Needed: a cooler body for a 15 W processor on a palm-sized drone, with its fan built in. Datum: middle of the processor's top face; z up, mm.

- Processor face 14 x 14. The module's board lies 1.5 below it, filled round the processor by a soft pad.
- Four shoulder screws at (±14, ±12.5): shoulder 2.5 in diameter, ending at z 5.3 under a head 4 across and 1.6 high. A spring, 3.8 outside and 4 long as fitted, sits below each head and presses the cooler down with 11.6 N.
- Fan: frameless, 28.6 in diameter, 6 high plus a 0.3 cap on its hub, with three M2 threads, 2 deep, in its base at radius 11.5 (90, 210 and 330 degrees).
- Room: x −24.5 to 23.5 between neighbouring coils; 9 high, fan included.
- Air up to 40 °C, dry. 20 a year.

With 9 mm of height a fan cannot stand on top of fins, so it sits inside them. A 30 mm bore in a 35 mm square block leaves it 0.7 mm all round. On a 2 mm floor the 6 mm fan ends level with the block's top at 8 mm, and its cap 0.3 mm above.

The air leaves sideways. Six slots of 1.7 mm run through the walls in each direction, which gives each flank 6 × 1.7 × 6 = 61 mm² of outlet. The ribs between them are 1.4 mm thick. Whether this holds 15 W at 40 °C has to be tested.

The corners stay solid for the springs. Counterbores of 4.3 mm, 6.7 mm deep, seat the springs 1.3 mm above the underside, which gives their fitted 4 mm. The fan's screws are countersunk from below, so the face on the processor stays flat.

Slots in both directions rule out a plain extrusion. The block is milled from 6061-T6, which conducts heat well, and anodised black. Four flutes run up each of two opposite flanks near the corners.

The model, in CadQuery:

```python
"""Heat sink."""

import math
import cadquery as cq

CLEAR = {1.6: 1.8, 2: 2.2}
CORNERS = [(-1, -1), (1, -1), (1, 1), (-1, 1)]
SINK_W = 35
SINK_H = 8
SINK_FLOOR = 2
SINK_R = 0.5
SINK_BORE, SINK_SLOT, SINK_PITCH, SINK_SLOTS = 30, 1.7, 3.1, 6
SINK_CAP, SINK_FLUTE = 2, 1.6  # the ribs go on under the corners' caps; their flutes run out through the floor
SINK_FLUTES = [(sx * SINK_W / 2, sy * (SINK_SLOTS / 2 + k) * SINK_PITCH) for sx, sy in CORNERS for k in (0.5, 1.5)]
SINK_SCREWS = [(sx * 14, sy * 12.5) for sx, sy in CORNERS]
SINK_CBORE_D, SINK_CBORE, SINK_HOLE = 4.3, 6.7, 2.7
FAN_SCREW_R, FAN_SCREW_ANGLES = 11.5, (90, 210, 330)
FAN_SCREWS = [(FAN_SCREW_R * math.cos(math.radians(a)), FAN_SCREW_R * math.sin(math.radians(a))) for a in FAN_SCREW_ANGLES]
CSK_D = 4.6  # ISO 10642 M2

result = (
    cq.Workplane("XY")
    .box(SINK_W, SINK_W, SINK_H, centered=(True, True, False))
    .edges("|Z")
    .fillet(SINK_R)
    # bore and crossed slots, down to the floor
    .copyWorkplane(cq.Workplane("XY", origin=(0, 0, SINK_FLOOR)))
    .circle(SINK_BORE / 2)
    .cutBlind(SINK_H)
    .copyWorkplane(cq.Workplane("XY", origin=(0, 0, SINK_FLOOR)))
    .rarray(SINK_PITCH, SINK_PITCH, SINK_SLOTS, 1)
    .rect(SINK_SLOT, SINK_W)
    .cutBlind(SINK_H)
    .copyWorkplane(cq.Workplane("XY", origin=(0, 0, SINK_FLOOR)))
    .rarray(SINK_PITCH, SINK_PITCH, 1, SINK_SLOTS)
    .rect(SINK_W, SINK_SLOT)
    .cutBlind(SINK_H)
    # flutes
    .copyWorkplane(cq.Workplane("XY"))
    .pushPoints(SINK_FLUTES)
    .circle(SINK_FLUTE / 2)
    .cutBlind(SINK_H - SINK_CAP)
    # corner screws, from the top
    .copyWorkplane(cq.Workplane("XY", origin=(0, 0, SINK_H)))
    .pushPoints(SINK_SCREWS)
    .cboreHole(SINK_HOLE, SINK_CBORE_D, SINK_CBORE)
    # fan screws, from below (the YX plane faces down)
    .copyWorkplane(cq.Workplane("YX"))
    .pushPoints([(y, x) for x, y in FAN_SCREWS])
    .cskHole(CLEAR[2], CSK_D, 90)
)
```
